Fitters tighten a robot's shoulder screws through a round opening in its cast upper arm. The opening then needs a lid.

- Bore: 142 mm, at least 15 mm deep.
- Round it lies a milled seat, 174 mm across, with six M4 threads on a 156 mm circle.
- The arm's painted skin rises up to 12 mm above this seat.
- Hoses sweep over the shoulder. The lowest crosses the lid's edge 24 mm above the seat. The lid must stay within 20 mm of the seat and have nothing for them to catch on.
- It rides on a moving arm, so weight counts. It carries no load except knocks.
- Spatter and dust; 100 a year.

Because hoses pass over it, I want the lid to finish level with the skin. It rises 12 mm from the seat in a shallow crown with sloping flanks, and the rim's outer edge is bevelled.

All its features are round, so it is turned from 6061 bar, and a hundred a year need no pattern. The back is hollowed to follow the crown, which leaves 4 mm in the middle. That is stiff enough for a knock, and light.

The rim is 172 mm across and 4 mm thick, and lies inside the milled seat. A spigot of 141.8 mm enters the bore by 4 mm and centres the lid, so the six screws only hold it down. Their holes are 4.5 mm on the flat part of the rim, where the heads sit square.

CAD program (CadQuery, mm):

```python
"""Shoulder cap."""

import cadquery as cq

CLEAR = {3: 3.4, 4: 4.5, 5: 5.5, 6: 6.6, 8: 9, 10: 11, 12: 13.5, 16: 18, 20: 22}
LEAD_IN = 0.5
CAP_D = 172
CAP_BORE = 142
CAP_PCD = 156

# Lathe profile of (diameter, z), with a lead-in on each square outside corner
SHOULDER_CAP = [
    (0, 12), (110, 12), (138, 8), (144, 4), (CAP_D - 4, 4), (CAP_D, 2),
    (CAP_D, LEAD_IN), (CAP_D - 2 * LEAD_IN, 0),
    (CAP_BORE - 0.2, 0),
    (CAP_BORE - 0.2, -4 + LEAD_IN), (CAP_BORE - 0.2 - 2 * LEAD_IN, -4),
    (132 + 2 * LEAD_IN, -4), (132, -4 + LEAD_IN),
    (132, 2), (104, 8), (0, 8),
]

cap = (
    cq.Workplane("XZ")
    .polyline([(d / 2, z) for d, z in SHOULDER_CAP])
    .close()
    .revolve(360, (0, 0), (0, 1))
)

holes = (
    cq.Workplane("XY")
    .polarArray(CAP_PCD / 2, 30, 360, 6)
    .circle(CLEAR[4] / 2)
    .extrude(4)
)

result = cap.cut(holes)
```
